The rear of a driverless truck has a fixed lower cover of 3 mm sheet and a hinged door above it. Behind the joint we need a strip that stiffens the cover's top edge, gives the door's foam seal a seat, and gives the latch something to grip.

Heights from the floor:
- the cover ends at 623 mm and the door starts at 629 mm;
- a 3 mm packer, 880 mm long, is welded behind the cover from 600 to 620 mm, and the strip goes behind that;
- the foam is 10 mm high, 6 mm thick and 870 mm long;
- the latch tongue, 34 mm wide, reaches behind the strip from above, down to 634 mm;
- the body's sides are 984 mm apart.

Allow for a 300 N pull on the shut door. 60 a year.

The strip has one welded edge and one free edge that the latch pulls on. A flat bar does this, laser-cut from 4 mm S235 and welded to the packer. It is powder-coated together with the cover.

It is 880 mm long, like the packer, and 50 mm high, from 600 to 650 mm. The lower 20 mm is backed by the packer. The upper edge stands 27 mm above the cover, which gives the foam a flat seat and the latch tongue 16 mm to grip.

A 300 N pull acts about 22 mm above the packer. Counting only the tongue's 34 mm width, bending is 300 × 22 / 91 mm³ = 73 MPa. The same load on 2 mm sheet would give four times that, above the yield of S235.

The corners are rounded to 4 mm.

CAD program (CadQuery, mm):

```python
"""Cover lip."""

import cadquery as cq

SEAM_Z = 626
LIP_HALF = 440
LIP_Z = (600, 650)
LIP_T = 4


def make_cover_lip():
    """Stiffens the cover's top edge; the door shuts on it, and the latch grips behind it. y runs up from the middle of the joint, 626 above the floor."""
    return (
        cq.Workplane("XY")
        .center(0, sum(LIP_Z) / 2 - SEAM_Z)
        .rect(2 * LIP_HALF, LIP_Z[1] - LIP_Z[0])
        .extrude(LIP_T)
        .edges("|Z")
        .fillet(4)
    )


result = make_cover_lip()
```
